10,000 times a year, a servo needs a wheel that takes drive below the top of a fixed boss and delivers it above, because the boss, 6.4 mm across, stands on the wheel's own axis. Taking the boss's top as zero, the driver (13 teeth, module 0.3, 20°, shift +0.6, 9.6 mm away) has its teeth from -4.4 to -2.8, with a large wheel just below them and another gear from -2.65 up that both overlap this wheel's rim. The driven part is a pinion end from +0.15 to +1.85, with the same tooth data as the driver, thinned by 0.05 modules and turned down to 4.2 mm; a further wheel passes overhead at +2.15, and the load is 0.3 N·m at a stall, at up to 1,080 rpm in grease.

A flat wheel cannot reach past the boss, so this one is a hat: a toothed brim, a tube round the boss and a roof that grips the pinion.

The centre distance gives 51 teeth, shifted -0.6. They are 1.2 mm wide, which fits between the gears below and above. The tooth force is 300 / 7.65 = 39 N.

The tube is 9 mm outside and 7.2 inside. It clears the boss by 0.4 mm all round and has a 0.9 mm wall, where the torque makes only about 4 MPa of shear. The roof is 1.6 mm thick in a total height of 6, and is broached to the pinion's turned-down teeth with a light press of 0.01 mm on the diameter.

The material is 16MnCr5, turned from both sides, broached, hobbed on that bore so that the brim runs true, and case-hardened. Hardening may loosen the light press, so retaining compound goes on the pinion's turned-down teeth as well, and keeps the hat from slipping down.

The model, in CadQuery:

```python
"""Hat wheel, hollow to go over the fixed boss. Origin on the axis, in the underside of the brim, 4.15 below the boss's top; the roof is up"""

import math
import cadquery as cq

EDGE_BREAK = 0.2
PRESSURE_ANGLE, BACKLASH = 20, 0.05  # the backlash is a share of the module, off each gear's teeth


class Gear:
    def __init__(self, module, teeth, shift, width, topping=0, backlash=BACKLASH):
        self.module, self.teeth, self.shift = module, teeth, shift
        self.width, self.topping, self.backlash = width, topping, backlash


HAT_WHEEL = Gear(0.3, 51, -0.6, 1.2)
SECOND_PINION = Gear(0.3, 13, 0.6, 4.5, 0.15)
FINE_STUB_D = 4.2
STUB_PRESS = 0.01
HAT_D, HAT_H, HAT_HOLLOW_D, HAT_ROOF = 9, 6, 7.2, 1.6


def tip_d(gear):
    return gear.module * (gear.teeth + 2 + 2 * gear.shift - 2 * gear.topping)


def root_d(gear):
    return gear.module * (gear.teeth - 2.5 + 2 * gear.shift)


def minor_d(pinion):
    """The bore of a wheel, which clears the root fillets of its pinion's stub."""
    return round(root_d(pinion) + 0.5 * pinion.module, 1)


def flank(gear, outside_d):
    """Three points (radius, angle from the tooth's middle) of the involute, from its foot to the tip."""
    pressure = math.radians(PRESSURE_ANGLE)
    base_r = gear.module * gear.teeth / 2 * math.cos(pressure)
    half = (math.pi / 2 + 2 * gear.shift * math.tan(pressure) - gear.backlash) / gear.teeth + math.tan(pressure) - pressure
    foot_r = max(base_r, root_d(gear) / 2)
    radii = (foot_r, (foot_r + outside_d / 2) / 2, outside_d / 2)
    return [(r, half - math.tan(math.acos(base_r / r)) + math.acos(base_r / r)) for r in radii]


def teeth(gear, outside_d=None):
    """The outline of a spur gear with a tooth on +x, cut down to outside_d if that is given."""
    outside_d, root_r, pitch = outside_d or tip_d(gear), root_d(gear) / 2, 2 * math.pi / gear.teeth
    (foot_r, foot_a), (mid_r, mid_a), (tip_r, tip_a) = flank(gear, outside_d)
    at = lambda r, a: (r * math.cos(a), r * math.sin(a))
    outline = cq.Workplane("XY").moveTo(*at(root_r, -foot_a))
    for k in range(gear.teeth):
        a = k * pitch
        if foot_r > root_r:
            outline = outline.lineTo(*at(foot_r, a - foot_a))
        outline = (
            outline.threePointArc(at(mid_r, a - mid_a), at(tip_r, a - tip_a))
            .threePointArc(at(tip_r, a), at(tip_r, a + tip_a))
            .threePointArc(at(mid_r, a + mid_a), at(foot_r, a + foot_a))
        )
        if foot_r > root_r:
            outline = outline.lineTo(*at(root_r, a + foot_a))
        outline = outline.threePointArc(at(root_r, a + pitch / 2), at(root_r, a + pitch - foot_a))
    return outline.close()


crown = cq.Workplane("XY").circle(HAT_D / 2).extrude(HAT_H).faces(">Z").edges().chamfer(2 * EDGE_BREAK)
hollow = cq.Workplane("XY").circle(HAT_HOLLOW_D / 2).extrude(HAT_H - HAT_ROOF)
bore = cq.Workplane("XY").circle(minor_d(SECOND_PINION) / 2).extrude(HAT_H)

hat = (
    teeth(HAT_WHEEL)
    .extrude(HAT_WHEEL.width)
    .union(crown)
    .cut(hollow)
    .cut(teeth(SECOND_PINION, FINE_STUB_D - STUB_PRESS).extrude(HAT_H))
    .cut(bore)
)

result = hat
```
